Between the two halves of a cast terminal box we need a seal against splashed coolant. All sizes lie in the joint plane, from its centre.

Both rims are 115 mm long and 108 mm wide, with 8 mm corners. The base's opening leaves at least 8 mm of rim at front and rear, and 5 to 6 mm along the sides. Two M5 screws pass through at 2.5 mm rearward and 49 mm to either side; there the lid's rim widens inward to 8.6 mm from the screw's centre, but the base's only to 4.9 mm. The lid's screw holes are 6 mm wide at the joint. From each screw outward the lid has a hard stop 8.4 mm wide, which sets the gap at 1.3 mm. The castings are painted and not machined here. The lid is opened in the field and put back with the same seal, and the seal must not drop into the box. Quantity 4,000 a year.

As-cast, painted rims are uneven, so the seal has to follow them under only two screws. Closed-cell silicone sponge 2 mm thick does this at low force; the stops hold it at 1.3 mm. It is cut on a steel-rule die, and one face is self-adhesive, so it comes off with the lid and goes back with it.

The ring is 7.7 mm wide at front and rear and 5.2 mm along the sides, 0.3 mm inside the rims' edge.

At each screw it swells inward to 8.4 mm radius. A cut-out 9 mm wide runs from the screw to the outer edge and clears the stop. The screws therefore lie outside the sealing line and need no seals. The narrowest sponge there is 3.9 mm, beside the cut-out's inner corners. The narrowest seal is less: inward of each screw only 4.9 - 3.0 = 1.9 mm of sponge is pressed, between the lid's hole and the base's inner edge, and the rest sticks to the lid with no base rim under it. This is the weak spot; a base rim 2 mm wider inward there would bring it to 3.9 mm.

The part in FreeCAD (millimetres):

```python
"""Lid gasket."""

import math
import FreeCAD as App
import Part
from FreeCAD import Vector

CLEAR = {2.5: 2.9, 3: 3.4, 4: 4.5, 5: 5.5}  # ISO 273 clearance holes
GASKET_T = 2
RIM_L = 115
RIM_W = 108
RIM_R = 8
LID_SCREW_U = 2.5
LID_SCREW_Y = 49
LID_STOP_L = 8.4
LID_HOLES = [(LID_SCREW_U, LID_SCREW_Y), (LID_SCREW_U, -LID_SCREW_Y)]


def rounded(length, width, radius, at=(0, 0)):
    corner = Vector(at[0] - length / 2, at[1] - width / 2, 0)
    box = Part.makeBox(length, width, GASKET_T, corner)
    upright = [e for e in box.Edges if e.BoundBox.ZLength > GASKET_T / 2]
    return box.makeFillet(radius, upright)


def rim_outline(inset=0.0):
    return rounded(RIM_L - 2 * inset, RIM_W - 2 * inset, RIM_R - inset)


def rim_opening():
    """The lid's opening in the split plane, between its two screw recesses."""
    recesses = [Part.makeCylinder(LID_STOP_L, GASKET_T, Vector(u, y, 0)) for u, y in LID_HOLES]
    return rounded(RIM_L - 16, RIM_W - 11, 3).cut(recesses)


gasket = rim_outline(0.3).cut(rim_opening())
for u, y in LID_HOLES:  # the seal runs inside the screws
    gasket = gasket.cut(Part.makeCylinder(CLEAR[5] / 2, GASKET_T, Vector(u, y, 0)))
    gasket = gasket.cut(rounded(LID_STOP_L + 0.6, 10, 0.5, (u, y + math.copysign(4.7, y))))

result = gasket.removeSplitter()
Part.show(result)
```
